Skin for the inner half of a humanoid robot's left shin. Datum: knee centre; x outward, robot facing -y, z up.

- It meets the outer half cover at x = 0 and carries on its outline, which runs there (front y / rear y) -49 / 50 at z = 15, -58 / 59 at z = -50, -56 / 57 at z = -130 and -40 / 40 at z = -215. Of that outline the outer cover keeps an edge from z = -40 to -97 in front and from z = -92 to -228 behind; the rest is open for the knee, the rod and the shoe.
- The shin's frame offers a block to hold on to: x from -43 to 8, y ±16, z from -196 to -174.
- The thigh's nose turns in the knee: radius 60, x ±36.5.
- At full bend the thigh takes all that lies behind the line from (y 18, z -38) to (80, -111), for x ±36.5.
- The ankle's rod and levers pass through the front below z = -100, up to 20.5 mm from the middle near the foot. The crank that drives the rod swings inside the cover, about y = 10, z = -108 with a radius of 59.5: its front end moves between z = -148 and -70, at x from -31 to -4.
- The shoe swings about z = -278, with a radius of 62 at the heel.
- Only knocks load it. It must come off without opening a joint.
- 150 a year.

The shape curves both ways, has ribs inside and is needed 150 times a year. Printing it in PA12 powder saves a mould with slides. The wall is 2.4 mm.

A 6 mm rib fits round the frame's block. The two halves stop 0.5 mm short of each other at the seam, so three 2.9 mm screws draw the ribs tight on the frame before the edges touch. The screws enter from this side. The front one lies in an open scoop, the other two in 7 mm wells.

At the knee the middle is cut to a radius of 60.5 mm, and a cheek remains beside the thigh's nose. The calf is cut back along a slope, just clear of the bent thigh, and a wall behind that cut closes the hollow from y = 33 back and as far in as x = -35. In front of that wall and beside it the hollow stays open.

The front slot widens from 8 mm off the middle at z = -104 to 21 mm at z = -243 and 21.6 mm at its lower end, for the levers. With the foot pitched 45° up, the levers' roots reach 20.5 mm off the middle there, and a print may be 0.3 mm out. A slot 1 mm narrower on each side would leave them 0.1 mm and could rub; this one leaves 1.1 mm, and 0.8 mm after the print's error. The outer half needs the same edge from z = -243 down, which is asked of its designer. The lower edge is 20 mm higher behind than in front, as the shoe's heel swings up, and at the side it is notched up to z = -212.

The part in FreeCAD (millimetres):

```python
"""Left shin inner cover."""

import math
import FreeCAD as App
import Part
from FreeCAD import Vector

CLEAR, GRIP = 3.3, 4  # cover screws
WALL = 2.4
SEAM = 0.5
BOSS = 9.4
WELL = 7
SCOOP = 15
LAND = 1  # left where a cut runs out through a cover's wall at a flat angle
FAR = 400
X = Vector(1, 0, 0)
Y = Vector(0, 1, 0)
Z = Vector(0, 0, 1)
SIDE = (Y, Z)  # sketches in (y, z)
FRONT = (X, Z)  # sketches in (x, z)


def outline(plane, *corners):
    """A polygon of corners (x, y) or (x, y, fillet radius)."""
    spots, runs = [plane[0] * c[0] + plane[1] * c[1] for c in corners], []
    for k, corner in enumerate(corners):
        p = spots[k]
        a, b = (spots[k - 1] - p).normalize(), (spots[(k + 1) % len(spots)] - p).normalize()
        r, half = (*corner, 0)[2], a.getAngle(b) / 2
        runs.append([p + a * (r / math.tan(half)), p + (a + b).normalize() * (r / math.sin(half) - r), p + b * (r / math.tan(half))] if r else [p])
    edges = []
    for run, after in zip(runs, (*runs[1:], runs[0])):
        if len(run) == 3:
            edges.append(Part.Arc(*run).toShape())
        if (after[0] - run[-1]).Length > 1e-6:
            edges.append(Part.makeLine(run[-1], after[0]))
    return Part.Face(Part.Wire(edges))


def both(*corners):
    """A symmetric outline from its +x half."""
    return outline(FRONT, *corners, *((-c[0], *c[1:]) for c in corners[::-1] if c[0]))


def prism(direction, sketch, z0=-FAR, z1=FAR):
    return sketch.translated(direction * z0).extrude(direction * (z1 - z0))


LEG_X = 36
LEG = 7
BRIDGE, BRIDGE_STEP = (-196, -174), (8, 16)  # the step is what the covers clamp: its end, its half width


def section(z, x0, x1, y0, y1, n, count=20):
    points = []
    for k in range(count):
        angle = math.radians(128 + k * 360 / count)
        c, s = math.cos(angle), math.sin(angle)
        r = (abs(c) ** n + abs(s) ** n) ** (-1 / n)
        points.append(Vector((x0 + x1 + (x1 - x0) * r * c) / 2, (y0 + y1 + (y1 - y0) * r * s) / 2, z))
    curve = Part.BSplineCurve()
    curve.interpolate(Points=points, PeriodicFlag=True, Parameters=[float(k) for k in range(count + 1)])
    return Part.Wire([curve.toShape()])


def even(rows, count):
    """Rows at even steps, on curves through the given ones that never overshoot them."""
    steps = [math.hypot(b[0] - a[0], max(abs(v - u) for u, v in zip(a[1:5], b[1:5]))) for a, b in zip(rows, rows[1:])]
    rates = [[(v - u) / h for u, v in zip(a, b)] for a, b, h in zip(rows, rows[1:], steps)]
    slopes = [rates[0], *([2 * p * q / (p + q) if p * q > 0 else 0 for p, q in zip(a, b)] for a, b in zip(rates, rates[1:])), rates[-1]]
    out = []
    for i in range(count):
        s, k = i * sum(steps) / (count - 1), 0
        while k < len(steps) - 1 and s > steps[k]:
            s, k = s - steps[k], k + 1
        t, h = s / steps[k], steps[k]
        out.append([(1 + 2 * t) * (1 - t) ** 2 * a + t * (1 - t) ** 2 * h * p + t * t * (3 - 2 * t) * b + t * t * (t - 1) * h * q for a, b, p, q in zip(rows[k], rows[k + 1], slopes[k], slopes[k + 1])])
    return out


def body(rows, wall=0.0, count=18):
    """The solid through rows, or with wall what lies that far inside it. The room is closed at the top and runs out through the bottom."""
    rows = even(rows, count)
    if wall:
        inner = []
        for k, row in enumerate(rows):
            a, b = rows[max(k - 1, 0)], rows[min(k + 1, count - 1)]
            slopes = [(b[i] - a[i]) / (b[0] - a[0]) * (1 if i % 2 else -1) for i in range(1, 5)]
            lean = sum(slopes) / 4
            drop = wall * lean / math.hypot(1, lean)
            if k == 0:
                drop = 0.5
            elif k == count - 1:
                drop = wall
            inner.append([row[0] - drop, *(row[i + 1] + (wall * math.hypot(1, m) - m * drop) * (-1 if i % 2 else 1) for i, m in enumerate(slopes)), row[5]])
        rows = inner
    return Part.makeLoft([section(*row) for row in rows], True, False, False, 8)


def centred(*rows):
    """Rows (z, half width, y0, y1, fullness) of a body that is symmetric from side to side."""
    return tuple((z, -half, half, y0, y1, n) for z, half, y0, y1, n in rows)


def outward(d, y, z, depth, mouth):
    """A round bar along -x from depth on, widened toward the skin from mouth on."""
    bar = Part.makeCylinder(d / 2, FAR - depth, Vector(-depth, y, z), -X)
    side = Part.makeBox(FAR - mouth, SCOOP, d, Vector(-FAR, min(y, y + math.copysign(SCOOP, y)), z - d / 2))
    return bar.fuse(side).removeSplitter()


KNEE_NOSE = 36.5
SHIN_COVER = centred((-248, 45, -34, 33, 3), (-215, 48, -40, 40, 3), (-175, 51, -48, 49, 2.8), (-130, 55, -56, 57, 2.7), (-90, 57, -59, 60, 2.7), (-50, 57, -58, 59, 2.8), (-15, 56, -54, 55, 3),
                     (15, 54, -49, 50, 3.2), (33, 52, -39, 40, 3.3), (45, 49, -25, 25, 3.3), (51, 44, -10, 10, 3))
SHIN_COVER_SCREWS = [(-53, -74), (47, -146), (37, -192)]  # (y, z)
SHIN_SLOT = both((23, -260), (21, -243), (11, -230), (10, -180), (8, -104, 6), (0, -95, 4))  # its lower end clears the levers' roots by 1 mm with the foot pitched up
CALF_LINE = ((16, -40), (78, -113))  # the calf is cut back to this, so that the knee closes


def shin_cover():
    rib = Part.makeBox(2 * FAR, 2 * FAR, 6, Vector(-FAR, -FAR, BRIDGE[0] + 1))
    rib = rib.cut(Part.makeBox(LEG_X + LEG + BRIDGE_STEP[0], 2 * BRIDGE_STEP[1], 2 * FAR, Vector(-LEG_X - LEG, -BRIDGE_STEP[1], -FAR)))

    # The wall behind the knee is 4 thick along y; the cut along the calf line trims its upper side
    (y0, z0), (y1, z1) = CALF_LINE
    foot = z0 + (33 + 4 - y0) * (z1 - z0) / (y1 - y0)
    hollow_of_knee = prism(X, outline(SIDE, (33, foot), (y1 - 4, z1), (y1 - 4, z0), (33, z0)), 1 - LEG_X, 27)

    outside = body(SHIN_COVER)
    room = body(SHIN_COVER, WALL).cut(rib).cut(hollow_of_knee)
    for y, z in SHIN_COVER_SCREWS:
        room = room.cut(outward(BOSS, y, z, 0, 0))
    part = outside.cut(room)

    # The well of the first screw is a scoop, open toward the skin; the others open toward it from where their wall has thinned to a land
    for k, (y, z) in enumerate(SHIN_COVER_SCREWS):
        mouth = GRIP
        if k:
            brink = y + math.copysign(WELL / 2 + LAND, y)
            line = outside.common(Part.makeLine(Vector(0, brink, z), Vector(-FAR, brink, z)))
            mouth = math.floor(max(-v.X for v in line.Vertexes))
        part = part.cut(outward(WELL, y, z, GRIP, mouth))
        part = part.cut(Part.makeCylinder(CLEAR / 2, GRIP, Vector(0, y, z), -X))

    part = part.cut(prism(X, outline(SIDE, (-FAR, -40), *CALF_LINE, (FAR, CALF_LINE[1][1]), (0, FAR)), -KNEE_NOSE - 1, KNEE_NOSE + 1))
    part = part.cut(prism(Y, SHIN_SLOT, -FAR, -22))
    return part.cut(prism(X, outline(SIDE, (-26, -260), (-15, -212, 10), (16, -212, 10), (24, -228, 6), (80, -228), (80, -260))))


def make_left_shin_inner_cover():
    """One half of a cover. The seam stays open, so that the screws draw the ribs tight on the frame."""
    return shin_cover().common(Part.makeBox(FAR - SEAM / 2, 2 * FAR, 2 * FAR, Vector(-FAR, -FAR, -FAR)))


result = make_left_shin_inner_cover()
Part.show(result)
```
